We need a pin that keeps a robot's forearm from turning too far. Two are fitted to each forearm, so 600 a year.

Datum is the forearm's milled ring face. The pin stands in a drilled Ø16 hole, 25 mm deep with a flat floor, in cast aluminium; below that an M6 thread, 14 mm deep, continues on the same axis. A polyurethane tube, 24 mm long and Ø24 outside, is stretched over the part that stands out. Its bore is 15.6 mm when relaxed. The opposing stop strikes the tube from the side, centred 14 mm above the ring face, with up to 8.3 kN when a brake slips. Other parts pass 46 mm above the face. The tube wears and must be replaceable in the field. Indoors, with some dust.

The pin is a short cantilever, and its worst section is at the ring face. There the moment is 8,300 × 14 = 116,000 N mm. A pin of Ø15.92 with a 6.6 mm bore has a section modulus of 384 mm³, so the stress is 302 MPa. That calls for 42CrMo4, not plain mild steel.

The bore takes one long M6 screw into the thread below, so pin and tube come out with one key. The pin must rise 25 mm to leave its hole, which takes its top to 49 mm above the ring face, so the elbow is first turned until the parts that pass at 46 mm are clear of it. The screw's head sinks into an Ø11 counterbore, 11 mm deep. It ends 13 mm above the ring face, and the loaded root keeps its full wall.

Overall length is 49 mm: 25 in the hole and 24 under the tube, flush with its end. The diameter leaves 0.08 mm of play in a drilled hole and stretches the tube by 0.3 mm, which grips. The pin is turned, drilled and counterbored in one chucking, parted off, and its foot faced.

The model, in CadQuery:

```python
"""Elbow stop pin. The buffer is stretched over it; z = 0 on the forearm's ring face."""

import cadquery as cq

LEAD_IN = 0.5  # chamfer round both ends of the pin
CLEARANCE = {3: 3.4, 4: 4.5, 5: 5.5, 6: 6.6, 8: 9, 10: 11, 12: 13.5}
DRILL_SLIP = 0.08
ELBOW_BUFFER_L = 24
STOP_PIN_D, STOP_PIN_DEPTH, STOP_PIN_SINK = 16, 25, 11  # the steel pin in each buffer

STOP_PIN_R = (STOP_PIN_D - DRILL_SLIP) / 2

pin = (
    cq.Workplane("XY", origin=(0, 0, -STOP_PIN_DEPTH))
    .circle(STOP_PIN_R)
    .extrude(STOP_PIN_DEPTH + ELBOW_BUFFER_L)
    .faces("<Z or >Z")
    .edges()
    .chamfer(LEAD_IN)
    .faces(">Z")
    .workplane()
    .cboreHole(CLEARANCE[6], 2 * 5.5, STOP_PIN_SINK)
)

result = pin
```
